Roll control of a small plane needs a movable rear edge on the left wing, turning 22 degrees up and 28 degrees down. The wing's cut-out runs from 284 to 531 mm out from the centre line, and its front wall stands 1.6 mm ahead of the hinge line. There the wing is 11 to 14 mm thick, with the hinge line 5 to 6 mm above its underside; the trailing edge lies 33 to 37 mm behind. Three pin hinges with 2 mm shanks sit at 305, 414 and 510 mm out, each with a knuckle that needs 5 mm of width. A 2 mm thick control horn stands at 400 mm out, its tab reaching from 5 to 22 mm behind the hinge line. In cruise, air pushes with up to 2 N. The plant builds 4,000 aircraft a year.

With 2 N spread over 245 mm and three hinges, stiffness is no problem and low mass matters more, so this is a solid piece of moulded bead foam. It continues the wing's section down to a 3 mm trailing edge, which survives handling. It is 1 mm shorter than the cut-out at each end.

The nose decides whether it can move. At 28 degrees down, a square nose would push its lower corner about 3 mm ahead of the hinge line, into the wall. Both faces are therefore bevelled by 25 degrees from a blunt edge 2.4 mm high, which leaves about 0.5 mm at full travel.

Three notches, 5 mm wide, take the hinges' knuckles. Behind them 2.05 mm holes are drilled 8 mm deep for the shanks; drilling after moulding keeps thin pins out of the tool. A slot right through the foam holds the horn's tab, so glue grips the tab on both sides. It is 0.6 mm longer than the tab, to clear the trace of the horn's gate.

The model, in CadQuery:

```python
"""Aileron left, in the aircraft's coordinates: x runs aft from the tip of the nose probe, z up from the soles of the feet,
and y = 0 is the centre line, with the left wing at negative y. The hinge line lies at x = 465; 400 mm out it is at z = 97.6, and it rises by 1 degree toward the wing's tip."""

import math
from itertools import accumulate
import cadquery as cq

SPAN = 1200
EDGE = 3  # trailing edges
VESTIGE = 0.6  # room for what is left of a gate
WING = [(62, 305, 505, 89, 27), (215, 326, 503, 89, 27), (380, 348, 501, 91.5, 24.5), (500, 365, 499, 94, 19.5),
        (540, 379, 498, 95, 15.5), (572, 418, 497, 97.5, 11), (592, 457, 496, 100.5, 6.5), (SPAN / 2, 480, 496, 102, 3.5)]
CLARK_Y = [(1, 0), (0.85, 0.34), (0.7, 0.62), (0.5, 0.9), (0.3, 1), (0.15, 0.91), (0.05, 0.675), (0.0125, 0.465), (0, 0.3),
           (0.0125, 0.165), (0.05, 0.08), (0.12, 0.025), (0.22, 0)]
AILERON = cq.Location((465, -400, 97.6), (1, 0, 0), -1)
AILERON_SPAN = (-130, 115)
AILERON_HINGES = (-110, -14, 95)
HINGE_NOSE, HINGE_BEVEL, HINGE_PIN_D, HINGE_PIN_L, HINGE_NOTCH = 0.4, 25, 2, 10, 2.5
HORN_T = 2
HORN_FOOT = (5, 22)


def faired(rows, count):
    """Stations at even steps, on curves that pass through the given ones without overshoot."""
    steps = [math.hypot(b[0] - a[0], max(abs(v - u) for u, v in zip(a[1:], b[1:]))) for a, b in zip(rows, rows[1:])]
    rates = [[(v - u) / h for u, v in zip(a, b)] for a, b, h in zip(rows, rows[1:], steps)]
    slopes = [rates[0], *([2 * p * q / (p + q) if p * q > 0 else 0 for p, q in zip(a, b)] for a, b in zip(rates, rates[1:])), rates[-1]]
    out = []
    for i in range(count):
        s, k = i * sum(steps) / (count - 1), 0
        while k < len(steps) - 1 and s > steps[k]:
            s, k = s - steps[k], k + 1
        t, h = s / steps[k], steps[k]
        out.append([(1 + 2 * t) * (1 - t) ** 2 * a + t * (1 - t) ** 2 * h * p + t * t * (3 - 2 * t) * b + t * t * (t - 1) * h * q
                    for a, b, p, q in zip(rows[k], rows[k + 1], slopes[k], slopes[k + 1])])
    return out


def foil_spline(points, foil, slender):
    steps = [math.hypot(b[0] - a[0], (b[1] - a[1]) * slender) ** 0.5 for a, b in zip(foil, foil[1:])]
    return cq.Edge.makeSpline(points, parameters=[0, *accumulate(steps)])


def wing_section(y, nose, tail, z, thick):
    """A flat-bottomed Clark Y section."""
    front = CLARK_Y.index(min(CLARK_Y))
    points = [cq.Vector(nose + (tail - nose) * u, -y, z + thick * v + EDGE * u * u * (k < front)) for k, (u, v) in enumerate(CLARK_Y)]
    corner = cq.Vector(tail, -y, z)
    return cq.Wire.assembleEdges([foil_spline(points, CLARK_Y, 0.11), cq.Edge.makeLine(points[-1], corner), cq.Edge.makeLine(corner, points[0])])


wing_skin = cq.Workplane(obj=cq.Solid.makeLoft([wing_section(*row) for row in faired(WING, 36)]))

# A control surface cut from its panel's skin, with a bevelled nose and a notch at each hinge.
bevel = 14 * math.tan(math.radians(HINGE_BEVEL)) - HINGE_NOSE
envelope = (
    cq.Workplane("XZ", origin=(0, AILERON_SPAN[1], 0))
    .polyline([(-HINGE_NOSE, 1.2), (bevel, 15.2), (69, 15.2), (69, -15.2), (bevel, -15.2), (-HINGE_NOSE, -1.2)])
    .close()
    .extrude(AILERON_SPAN[1] - AILERON_SPAN[0])
)
notches = (
    cq.Workplane("XY", origin=(0, 0, -15))
    .pushPoints([((HINGE_NOTCH - 3) / 2, y) for y in AILERON_HINGES])
    .rect(HINGE_NOTCH + 3, 5)
    .extrude(30)
)
horn_slot = (
    cq.Workplane("XY", origin=(0, 0, -15))
    .center((HORN_FOOT[0] + HORN_FOOT[1] + VESTIGE) / 2, 0)
    .rect(HORN_FOOT[1] + VESTIGE - HORN_FOOT[0], HORN_T)
    .extrude(30)
)

# Where the pin hinges are glued in
hinge_bores = (
    cq.Workplane("YZ", origin=(HINGE_NOTCH - 0.2, 0, 0))
    .pushPoints([(y, 0) for y in AILERON_HINGES])
    .circle((HINGE_PIN_D + 0.05) / 2)
    .extrude(HINGE_PIN_L + 0.5 - HINGE_NOTCH + 0.2)
)

result = (
    wing_skin
    .intersect(cq.Workplane(obj=envelope.val().moved(AILERON)))
    .cut(cq.Workplane(obj=notches.val().moved(AILERON)))
    .cut(cq.Workplane(obj=horn_slot.val().moved(AILERON)))
    .cut(cq.Workplane(obj=hinge_bores.val().moved(AILERON)))
)
```
